Each of a pipette's twelve pistons moves air in a smooth 4 mm bore with a 4.6 mm mouth, over 18.5 mm and against about 0.05 bar, and needs a greased seal; that makes 36,000 a year. The piston is 3 mm thick and ends in a shoulder, from which a neck 1.6 mm thick runs 1.6 mm down to a knob 2.1 mm across and 0.7 mm high; at the bottom of the stroke the bore's floor is 4.8 mm below the shoulder. One spring of 8.7 N has to lift all twelve pistons, so a seal may drag with 0.65 N at most, also when it starts from rest, and it meets sample vapour and 20 minutes of steam at 121 °C.

Drag decides this seal, because 8.7 / 12 is only 0.72 N for each piston, of which 0.05 bar on the bore takes 0.06 N and the weight of the moving parts 0.01 N. That leaves 0.65 N. A solid ring squeezed into the bore would press hard for every hundredth of a millimetre. I use a cap with a hollow skirt, whose rim bends inward instead. The rim is 4.3 mm across and 0.25 thick at its edge, and the skirt thickens to 0.8 at its root, 1 mm further up. Only the rim touches: the body is 3.7 mm and stays 0.15 mm off the wall. I estimate 0.5 N at breakaway with grease, still to be tested.

The cap is pushed over the knob and closes on the neck with a 1.54 mm hole. Knob and shoulder then hold it both ways, without glue. It is 4.1 mm long, which leaves 0.7 mm to the bore's floor.

EPDM bears the steam. The seal is compression moulded and parted at its piston end, almost 4 mm from the rim, so no flash lies where it seals.

The part in OpenSCAD (millimetres):

```openscad
// Lip seal. A greased cap over the piston's knob. Only the rim of its hollow, tapering skirt touches the bore, and presses on it with about 0.7 N. z = 0 is the top of the knob, 1.6 below the piston's shoulder; the rim points down

$fn = 96;

PLAY = 0.2;
BORE = 4;
SEAL_L = 1.6;
GROOVE_D = 1.6;
KNOB_D = 2.1;
KNOB_L = 0.7;
LIP_D = 4.3;
LIP_T = 0.3;
LIP_ROOT = 0.8;
LIP_L = 1;
CAP_T = 0.8;

grip = GROOVE_D / 2 - 0.03;
body = BORE / 2 - 0.15;
root = -KNOB_L - CAP_T;
lip = LIP_D / 2;
end = root - LIP_L;

module seal() {
    rotate_extrude()
        polygon([
            [0, root],
            [body - LIP_ROOT, root],
            [lip - LIP_T, end],
            [lip - 0.05, end],
            [lip, end + PLAY],
            [body, root],
            [body, SEAL_L],
            [grip, SEAL_L],
            [grip, 0],
            [KNOB_D / 2, 0],
            [KNOB_D / 2, -0.4],
            [GROOVE_D / 2 - 0.2, -KNOB_L],
            [0, -KNOB_L]
        ]);
}

seal();
```
